This plate carries a benchtop robot arm; everything above it weighs about 6 kg. The hand presses down with 25 N up to 468 mm from the shoulder at (68, -2), and the robot must not tip. Datum: column axis, x right, y back, heights from the bench.

Labware blocks dock from the front corner (16, -150). One edge runs 172 mm, turned 40° from x, with 6 x 3 mm magnets at 22.5, 86 and 149.5 mm. The edge square to it runs 131 mm, with magnets at 33 and 95 mm; the plate then turns outward, with one magnet 23 mm on. All sit 5.5 mm up.

Threads above: spine M6 (±14, 45.5); brace M8 (12, 63); column M4 (±43, -31), (±30, 87); foot M4 (42, -98), (114, -38), (-30, -82).

A 1.5 mm rubber mat stands 0.5 mm proud below. Storage is 410 mm square. Ethanol wiping. 150 a year.

Weight and stance keep the robot upright, so the plate is also the ballast. In 10 mm stainless 304 it weighs about 0.052 m² x 10 mm x 8.0 g/cm³ = 4.2 kg before the mat's recess; aluminium would lose two thirds of that.

Pressing down in front tips the robot backwards, so the curved rear reaches over 150 mm behind the column axis. The mat's recess, 1 mm deep and 19 mm wide, follows the outline 8 mm inside it, with a detour round the window, which puts most of the support near the rim.

The outline is laser-cut, the holes are drilled in a jig, and the recess and counterbores are milled from below. The magnets lie at mid-thickness, with 1.95 mm of steel above and below each 6.1 mm hole. The holes are 3 mm deep, so the magnets end flush. Counterbores 5 mm deep sink the 4 mm heads of the M4 screws; the spine and brace bolts are countersunk. A 32 x 64 mm window lies near the front corner.

The part in build123d (millimetres):

```python
"""Base plate."""

from functools import cache
from build123d import *

CUT = Mode.SUBTRACT
Z = Vector(0, 0, 1)
BOTH = (1, -1)
CLEAR = {2.5: 2.9, 3: 3.4, 4: 4.5, 5: 5.5, 6: 6.6, 8: 9}
GLUE = 0.1
PLATE_T, MAT_T, MAT_RECESS, MAT_INSET, MAT_W = 10, 1.5, 1, 8, 19
SOLE = MAT_T - MAT_RECESS
DOCK = Plane(Location((16, -150, 0), (0, 0, 40)))
DOCK_LONG, DOCK_SHORT, WING = 172, 131, 83
BASE_RIGHT, BASE_BACK, BASE_LEFT = (107, 75), (-6, 163), (-112, 46)
WELL, WELL_SIZE = DOCK.location * Location((23, 40, 0), (0, 0, 5)), (32, 64)
MAGNET_D, MAGNET_T, MAGNET_PITCH, MAGNET_Z = 6, 3, 63.5, SOLE + PLATE_T / 2
MAGNETS = [(DOCK.from_local_coords((u, v, MAGNET_Z)), way) for u, v, way in [
    *((DOCK_LONG / 2 + k * MAGNET_PITCH, 0, DOCK.y_dir) for k in (-1, 0, 1)), (0, 33, DOCK.x_dir), (0, 95, DOCK.x_dir), (-23, DOCK_SHORT, DOCK.y_dir)]]
SEAT = SOLE + 5  # floor of the counterbores
FOOT_SCREWS = [Vector(x, y, SEAT) for x, y in ((42, -98), (114, -38), (-30, -82))]
SHELL_SCREWS = [Vector(s * x, y, SEAT) for s in BOTH for x, y in ((43, -31), (30, 87))]
SPINE_FRONT = 38
SPINE_BACK = 53
SPINE_Y = (SPINE_FRONT + SPINE_BACK) / 2
SPINE_BOLTS = [Vector(s * 14, SPINE_Y) for s in BOTH]
BRACE_W = 20
BRACE_AT = Vector(12, SPINE_BACK + BRACE_W / 2)


def facing(point, way):
    return Plane(point, z_dir=way).location


def rods(points, way, d, length, mode=Mode.ADD):
    with Locations(*(facing(Vector(p) + way * length / 2, way) for p in points)):
        Cylinder(d / 2, length, mode=mode)


def holes(points, way, d, depth):
    rods(points, way, d, depth, CUT)


def countersunk(points, way, m, depth):
    with Locations(*(facing(p, -way) for p in points)):
        CounterSinkHole(CLEAR[m] / 2, 1.12 * m, depth, 90)


def dock(u, v):
    return tuple(DOCK.from_local_coords((u, v)))[:2]


@cache
def base_outline():
    with BuildSketch() as face:
        with BuildLine():
            Polyline(dock(-WING, DOCK_SHORT), dock(0, DOCK_SHORT), dock(0, 0), dock(DOCK_LONG, 0))
            ThreePointArc(dock(DOCK_LONG, 0), BASE_RIGHT, BASE_BACK)
            ThreePointArc(BASE_BACK, BASE_LEFT, dock(-WING, DOCK_SHORT))
        make_face()
        fillet(face.vertices().sort_by(Axis.Y)[-1], 55)
    return face.sketch


def mat_outline(play):
    with BuildSketch() as face:
        for inset, mode in ((MAT_INSET + play, Mode.ADD), (MAT_INSET + MAT_W - play, CUT)):
            with BuildSketch(mode=mode) as ring:
                offset(base_outline(), -inset, kind=Kind.INTERSECTION)
                with Locations(WELL * Pos(-15, -15)):
                    Rectangle(*(size + 2 * inset + 20 for size in WELL_SIZE), mode=CUT)
                fillet([v for v in ring.vertices() if v.Y < 50], 3.5)
    return face.sketch


with BuildPart() as plate:
    with BuildSketch(Plane.XY.offset(SOLE)) as blank:
        add(base_outline())
        fillet([v for v in blank.vertices() if v.Y < 0], 2)
        with Locations(WELL):
            RectangleRounded(*WELL_SIZE, 3, mode=CUT)
    extrude(amount=PLATE_T)
    extrude(mat_outline(0), MAT_T, Z, mode=CUT)
    holes([p - SEAT * Z for p in FOOT_SCREWS + SHELL_SCREWS], Z, 9, SEAT)
    holes(FOOT_SCREWS + SHELL_SCREWS, Z, CLEAR[4], PLATE_T)
    countersunk([p + SOLE * Z for p in SPINE_BOLTS], Z, 6, PLATE_T)
    countersunk([BRACE_AT + SOLE * Z], Z, 8, PLATE_T)
    for point, way in MAGNETS:
        holes([point], way, MAGNET_D + GLUE, MAGNET_T)

result = plate.part
```
